This is the floor of a benchtop laboratory cabinet. Axes in mm: x to the right seen from behind, y forward, z up from the floor's upper face.
- Side walls stand on it on inward sills, which end at x -225 and 237. Their M4 threads face down at x -234 and 248, y 120 and 330.
- The rear grille's inner face is at y 91.2, the front panel's at y 370. Both have M4 clearance holes at z 8: grille x -196, 185; panel x -170, -23, 125.
- Two pump runners stand on it, with M4 threads facing down at x -114 and 67, y 125 and 335.
- Four M8 levelling feet go at x -179 and 202, y 104 and 350.
- Load: a 34.5 kg cabinet plus 100 N of bottles.
- Salty drips; every panel must be earthed.
- 600 a year, without press dies.

The floor joins four upright parts and passes 34.5 × 9.81 + 100 = 438 N to the feet. Without press dies, I punch it from 2 mm DC01 steel with standard turret tools and fold it.

Flanges 18 mm high turn up at the front and rear, where the panel and grille are fixed. They also stiffen the floor: one flange alone has 2 × 18³ / 12 = 972 mm⁴, against 186 mm⁴ for the whole flat sheet. They stop at x -218 and 221, short of the wall sills, and flat ears run on beneath the sills.

Plain 2 mm sheet would give an M4 screw under three turns. Collars drawn inwards make the thread 3.7 mm long, which is five turns and needs no loose nuts. The feet need a longer M8 thread, so their 11 mm holes take rivet nuts.

The edges are brushed and the part is powder coated against salt. Toothed washers under the wall screws cut through the coat for the earth.

The model, in CadQuery:

```python
"""Base. Its z = 0 is the sheet's underside, so the floor's upper face lies at z = 2; the heights in the screw lists count from the bench, 24 below the underside."""

import cadquery as cq

GAUGE, SKIN = 2, 1.2  # chassis sheet; rear grille
SILL = 26
DEPTH = 372
IN_FRONT = DEPTH - GAUGE
LIP = 18  # chassis flanges
DRAWN = {3: 1.3, 4: 1.7}
CLEARANCE = 5
BASE_Z = SILL - GAUGE
SHELF_Z = 236
GRILLE_Y = 90
BASE_Y = GRILLE_Y + SKIN
RIVET_NUT = (11, 15, 14, 1.2)
FEET = [(x, y) for y in (104, 350) for x in (-179, 202)]
BASE_SCREWS = [(x, y) for x in (-234, 248) for y in (120, 330)]
APRON_SCREWS = [(x, BASE_Z + 10) for x in (-170, -23, 125)]  # tie the front panel's foot to the floor
GRILLE_SCREWS = [(x, z) for z in (34, SHELF_Z - 11) for x in (-196, 185)]
GRILLE_FOOT = (-218, 221)
PUMP_AT = [(-114, 150), (67, 150)]
RUNNER_SCREWS = (125, 335)


def collars(body, d, at, places, way):
    """Threads in collars that are drawn out of the flange at y = at, from each (x, z) place along y (way 1 or -1)."""
    outer = (
        cq.Workplane("XZ", origin=(0, at + way * GAUGE, 0))
        .pushPoints(places)
        .circle((d + GAUGE) / 2)
        .extrude(-way * DRAWN[d])
    )
    bore = (
        cq.Workplane("XZ", origin=(0, at, 0))
        .pushPoints(places)
        .circle(d / 2)
        .extrude(-way * (GAUGE + DRAWN[d]))
    )
    return body.union(outer).cut(bore)


def flange(body, at, span, height, way, t=GAUGE):
    """Bends a flange up from a sheet on z = 0; its outer face lies at y = at, the sheet runs from it along y (way 1 or -1), with a relief at each end of span."""
    r, relief, middle, width = t, t, sum(span) / 2, span[1] - span[0]
    depth = r + t + t / 2
    notch = cq.Workplane(origin=(middle, at, 0)).box(
        width + 2 * relief, 2 * depth, t, centered=(True, True, False)
    )
    foot, bend, inside = at + way * depth, at + way * (r + t), at + way * t
    section = (
        cq.Workplane("YZ", origin=(span[0], 0, 0))
        .moveTo(foot, 0)
        .lineTo(bend, 0)
        .tangentArcPoint((at, r + t), relative=False)
        .lineTo(at, height)
        .lineTo(inside, height)
        .lineTo(inside, r + t)
        .tangentArcPoint((bend, t), relative=False)
        .lineTo(foot, t)
        .close()
    )
    return body.cut(notch).union(section.extrude(width))


RUNNER_FIXINGS = [(x, y) for x, _ in PUMP_AT for y in RUNNER_SCREWS]

base = (
    cq.Workplane(origin=(-241, BASE_Y, 0))
    .box(258 + 241, IN_FRONT - BASE_Y, GAUGE, centered=False)
    .faces(">Z")
    .workplane(origin=(0, 0, 0))
    .pushPoints(BASE_SCREWS + RUNNER_FIXINGS)
    .hole(CLEARANCE)
    .pushPoints(FEET)
    .hole(RIVET_NUT[0])
)
base = flange(base, BASE_Y, GRILLE_FOOT, LIP, 1)
base = flange(base, IN_FRONT, GRILLE_FOOT, LIP, -1)
base = collars(base, 4, BASE_Y, [(x, z - BASE_Z) for x, z in GRILLE_SCREWS[:2]], 1)
base = collars(base, 4, IN_FRONT, [(x, z - BASE_Z) for x, z in APRON_SCREWS], -1)

result = base
```
